A driverless stacker has one wheel that drives and steers. This part carries the whole drive unit in the chassis. 200 are needed a year.

Origin on the steering axis, x forward:
- It joins a wall at x = -190, side walls at y = ±402 and a nose wall at x = 179, whose inside corners have a radius of 102.
- A slewing bearing of 255 mm outside diameter lies on top, with eight M10 screws on a 230 circle. A gearbox hangs from the bearing's inner ring, and its neck of 190 mm turns level with this part.
- The steering pinion's axis is at (0, 162), an angle encoder's at (134.3, -90.6). Both mesh with a gear on the bearing, and the centres must hold to 0.1 mm.
- A bridge holds the steering servo over its pinion, on four M8 screws at (±120, 142) and (±120, 194), with dowels at (±120, 168). A bracket holds the encoder, on two M8 screws at (114.3, -158.6) and (154.3, -158.6), with dowels at (114.3, -178.6) and (154.3, -178.6). The bearing's dowels are at (±115, 0), each midway between two of its screws.
- Leads pass at (-158, 110) and (148, 240).
- Two limit switches and two stop posts hang underneath, as do the seats of two castors, which push up with 1.6 kN each at the most. The switches' M4 screws are at (±152.1, -36.8) and (±144.7, -59.6).
- Loads: up to 7.2 kN upward from the wheel, and at the floor, 260 mm below, 2.3 kN of pull, or 3.6 kN when the brake on the motor's shaft shuts.

What matters most is that the bearing and both gear centres stay true after the chassis is welded. So this is a 20 mm laser-cut S235 plate whose threads and dowel holes are made only in the finished weldment. That alone is not enough: the bearing needs a seat flat to about 0.1 mm, and a rolled and welded plate can be out by several times that. So before the holes are made, the seats of bearing, servo bridge and encoder bracket are skimmed to one plane in the finished weldment, 1 mm deep and flat to 0.1 mm under the bearing; 19 mm remain there. Each skim reaches 3 mm past what stands on it.

All three stand 1 mm lower for it, so the gears keep their mesh, but the chassis rides 1 mm higher on the drive wheel. At full stretch the castors only just reach the floor, so the designer of their seats is asked to make these 75 mm deep instead of 74.

The central hole is 204 mm. It clears the turning neck by 7 mm all round and leaves the bearing's ring a seat 25 mm wide. Braking makes a moment of 3.6 x 0.26 = 0.94 kN m, which adds only 4 x 0.94 / (8 x 0.23) = 2.0 kN to the most loaded bearing screw. The 19 mm left under the bearing give those screws ample thread.

Bearing, servo bridge and encoder bracket each get a pair of reamed 6 mm dowel holes, as screws alone would not hold 0.1 mm. Leads pass a 24 mm hole and a 46 mm slot that is open toward the nose. Four M4 threads underneath take the switches.

The model, in OpenSCAD:

```openscad
// Drive plate. The steering axis stands at x = 610, y = 0; z = 0 is the underside.

$fn = 96;
FINE = 360;  // facets of the large radii
eps = 0.01;

SIDES = [-1, 1];
PITCH = 0.7;  // ISO 261 coarse thread, M4
TIGHT = 0.02;
DOWEL_D = 6;

// Places on a bolt circle.
function bolt_circle(pcd, count, first = 0) =
    [for (k = [0 : count - 1]) let (a = first + 360 * k / count) pcd / 2 * [cos(a), sin(a)]];

// Places of a pattern on a level face.
function level(spots, about) = [for (spot = spots) about + spot];

BODY_Y = 410;
BODY_NOSE = 797;
BODY_R = 110;
SHELL_T = 8;
INSIDE_Y = BODY_Y - SHELL_T;
PARTITION_X = 410;
PARTITION_T = 10;
DRIVE_BAY_X = PARTITION_X + PARTITION_T;
NOSE_WAY = [758, 240, 46];  // x, y, width; in the drive plate
RISER_WAY = [452, 110, 24];
STEER_X = 610;
STEER_AT = [STEER_X, 0];
DRIVE_PLATE_T = 20;
TURRET_HOLE = 204;
SLEW_SCREWS = bolt_circle(230, 8, 22.5);
SLEW_DOWELS = bolt_circle(230, 2);
MODULE = 3;
RING_TEETH = 90;
PINION_TEETH = 18;
PINION_Y = MODULE * (RING_TEETH + PINION_TEETH) / 2;
BRIDGE_AT = [STEER_X, PINION_Y];
BRIDGE_SCREWS = [for (s = SIDES, y = [-20, 32]) [s * 120, y]];
BRIDGE_DOWELS = [for (s = SIDES) [s * 120, 6]];  // dowels and pilot hold the gears' centres to 0.1
ANGLE_BEARING = -8.5 * 360 / RING_TEETH;  // the safety relay's own encoder meshes with the ring gear here
ANGLE_AT = STEER_AT + PINION_Y * [cos(ANGLE_BEARING), sin(ANGLE_BEARING)];
ANGLE_BRACKET_SCREWS = [for (s = SIDES) [s * 20, -68]];
ANGLE_DOWELS = [for (s = SIDES) [s * 20, -88]];
STEER_SWITCH_R = 153;
STEER_SWITCH_ANGLE = 108;  // they see the gear case from about 92 degrees
SWITCH_SCREWS = [[3, -12], [3, 12]];
SLEW_D = 255;
FEET = [  // of servo bridge and encoder bracket: x, y, length, width
    for (s = SIDES) [STEER_X + s * 105.5, PINION_Y + 5.5, 59, 95],
    [ANGLE_AT[0], ANGLE_AT[1] - 70.5, 64, 59]
];
SKIM = 1;  // depth
SKIM_PLAY = 3;  // reach past what stands there
SKIM_R = 6;  // corner
SKIMMED_Z = DRIVE_PLATE_T - SKIM;

// Holes through the plate.
module holes(spots, d) {
    for (spot = spots)
        translate([spot[0], spot[1], -eps])
            cylinder(d = d, h = DRIVE_PLATE_T + 2 * eps);
}

// Through holes for pins, with a lead-in at the skimmed face.
module seats(spots, d) {
    for (spot = spots)
        translate(spot)
            rotate_extrude()
                polygon([
                    [0, -eps], [d / 2, -eps], [d / 2, SKIMMED_Z - 0.6],
                    [d / 2 + 0.6, SKIMMED_Z], [d / 2 + 0.6, SKIMMED_Z + eps], [0, SKIMMED_Z + eps]
                ]);
}

// Blind tapped holes from the underside: the core hole runs three pitches past the thread.
module tapped(spots, d, depth) {
    core = (d - PITCH) / 2;
    bottom = depth + 3 * PITCH;
    for (spot = spots)
        translate(spot)
            rotate_extrude()
                polygon([
                    [0, -eps], [d / 2, -eps], [d / 2, depth],
                    [core, depth], [core, bottom], [0, bottom + 0.6 * core]
                ]);
}

module outline() {
    nose = BODY_NOSE - SHELL_T;
    r = BODY_R - SHELL_T + 2;
    hull() {
        translate([DRIVE_BAY_X, -INSIDE_Y])
            square([nose - r - DRIVE_BAY_X, 2 * INSIDE_Y]);
        for (s = SIDES)
            translate([nose - r, s * (INSIDE_Y - r)])
                circle(r, $fn = FINE);
    }
}

module ways() {
    translate(STEER_AT)
        circle(d = TURRET_HOLE, $fn = FINE);
    for (way = [RISER_WAY, NOSE_WAY])
        translate([way[0], way[1]])
            circle(d = way[2]);
    // the last way is open to the nose wall
    translate([NOSE_WAY[0], NOSE_WAY[1] - NOSE_WAY[2] / 2])
        square([BODY_NOSE - NOSE_WAY[0], NOSE_WAY[2]]);
}

module skimmed() {
    translate(STEER_AT)
        circle(SLEW_D / 2 + SKIM_PLAY, $fn = FINE);
    for (foot = FEET)
        translate([foot[0], foot[1]])
            offset(r = SKIM_R)
                square([foot[2], foot[3]] + 2 * (SKIM_PLAY - SKIM_R) * [1, 1], center = true);
}

// Where the screws of the limit switches enter the underside.
STEER_SWITCH_SCREWS = [
    for (s = SIDES, screw = SWITCH_SCREWS)
        let (a = 90 + s * STEER_SWITCH_ANGLE)
            STEER_AT + (STEER_SWITCH_R + screw[0]) * [cos(a), sin(a)] + screw[1] * [-sin(a), cos(a)]
];
DOWELS = concat(
    level(SLEW_DOWELS, STEER_AT),
    level(BRIDGE_DOWELS, BRIDGE_AT),
    level(ANGLE_DOWELS, ANGLE_AT)
);

difference() {
    linear_extrude(DRIVE_PLATE_T)
        difference() {
            outline();
            ways();
        }
    // milled to one plane in the finished weldment, before the threads and dowel holes; flat to 0.1 under the bearing
    translate([0, 0, SKIMMED_Z])
        linear_extrude(SKIM + eps)
            skimmed();
    holes(level(SLEW_SCREWS, STEER_AT), 10);
    holes(level(BRIDGE_SCREWS, BRIDGE_AT), 8);
    holes(level(ANGLE_BRACKET_SCREWS, ANGLE_AT), 8);
    seats(DOWELS, DOWEL_D - TIGHT);
    tapped(STEER_SWITCH_SCREWS, 4, 11);
}
```
